A toy robot drives on two of these, 200,000 a year, each carrying a rubber tyre 14 mm across, 3.6 mm wide and 10.5 mm inside before it is fitted. Measured outward from the toy's centre plane, the steel axle has a shoulder at 15.75 mm and from there a knurled 1.5 mm end that reaches 20.2 mm; the gearbox's 4.5 mm bearing tube stops at 15.6 mm, the tyre belongs at 16.8 to 20.4 mm, and the floor's wheel slot runs from 15.3 to 21 mm. The wheel passes on up to 4.5 mN·m and, when a child leans on the toy, up to 30 N.

Tyre and axle both have to hold without glue. The tyre's seat is 11 mm across, so the ring stretches by 0.5 mm and grips. A 12.4 mm flange on the inner side sets its position, and a 0.4 mm chamfer on the outer edge lets it slide on from outside.

The bore is 1.48 mm, 0.02 mm under the axle, and the knurl bites into it over about 4 mm. The hub stops at the axle's shoulder, so pressing it home leaves 0.15 mm to the bearing tube without a gauge.

I mould the wheel in ABS as a cup, open toward the gearbox. Hub, rim and outer disc are then all about 1.1 mm thick, where a solid wheel would sink and run out of round. The mould parts at the flange, so no parting line crosses the tyre's seat.

The model, in CadQuery:

```python
"""Wheel. A cup, open toward the housing, with a flange that the tyre lies against."""

import cadquery as cq

THIN = 1.1
TYRE_X = (16.8, 20.4)
WHEEL_D, WHEEL_FLANGE_D, WHEEL_HUB_D, WHEEL_X = 11, 12.4, 3.6, (15.75, 15.9)
BORE_LEAD = 0.2
AXLE_D = 1.5
PRESS = 0.02

hub, flange = WHEEL_X
(seat, face), r, bore = TYRE_X, WHEEL_D / 2, (AXLE_D - PRESS) / 2
wheel = (
    cq.Workplane("XZ")
    .polyline([
        (bore + BORE_LEAD, hub),
        (WHEEL_HUB_D / 2, hub),
        (WHEEL_HUB_D / 2 + 0.1, face - THIN),
        (r - THIN - 0.1, face - THIN),
        (r - THIN, flange),
        (WHEEL_FLANGE_D / 2, flange),
        (WHEEL_FLANGE_D / 2, seat),
        (r, seat),
        (r - 0.04, face - 0.4),
        (r - 0.4, face),
        (bore, face),
        (bore, hub + BORE_LEAD),
    ])
    .close()
    .revolve(360, (0, 0, 0), (0, 1, 0))
)

result = wheel
```
